- The stiff middle of a short link between two ball joints.
- Datum: the link's midpoint. The ball centres lie 28.5 mm to each side.
- At each end a plastic socket surrounds it, from 12.5 mm outwards. The ball's seat has a radius of 4.05 mm, and at least 2 mm of plastic must remain between seat and rod.
- The sockets' mouths face 165° apart and must stay so.
- Push: 80 N. Pull: up to 105 N, when a socket is pulled off its ball.
- Bare to stones, salt and washing between the sockets.
- 300,000 needed each year.

Plain steel beside a wheel would need plating that stones chip, so the rod is stainless 304 wire, cut off and rolled.

It is 4 mm thick and 44 mm long. Each end stops 6.5 mm from the ball's centre, which leaves 2.45 mm of plastic behind the seat and buries 9.5 mm of rod. Buckling is no concern: even at the 3.4 mm waists' thickness it would take over 3,000 N.

What matters is the grip. A groove 1.5 mm wide and 0.3 mm deep, 15.5 mm from the middle, locks each socket lengthwise. Its shoulder has 3.5 mm², so a pull of 105 N presses on the plastic with 30 MPa. A knurl, drawn plain, keeps the sockets from turning.

Two waists, 1.9 mm wide, lie on the bare length at 8 mm from the middle. The ends have 0.3 mm chamfers.

CAD program (CadQuery, mm):

```python
"""Link rod."""

import cadquery as cq

ROD_D = 4
WAIST_D = 3.4
WAIST_X = 8
WAIST_L = 1.9  # as wide as a groove can be rolled
ROD_L, GRIP_L, GRIP_X = 44, 1.5, 15.5  # a groove and a knurl (drawn plain) hold each end in its socket

rod = (
    cq.Workplane("XY")
    .circle(ROD_D / 2)
    .extrude(ROD_L / 2, both=True)
    .edges("%CIRCLE")
    .chamfer(0.3)
)

for at, long in ((WAIST_X, WAIST_L), (GRIP_X, GRIP_L)):
    for z in (at, -at):
        groove = (
            cq.Workplane("XY", origin=(0, 0, z))
            .circle(ROD_D)
            .circle(WAIST_D / 2)
            .extrude(long / 2, both=True)
        )
        rod = rod.cut(groove)

result = rod
```
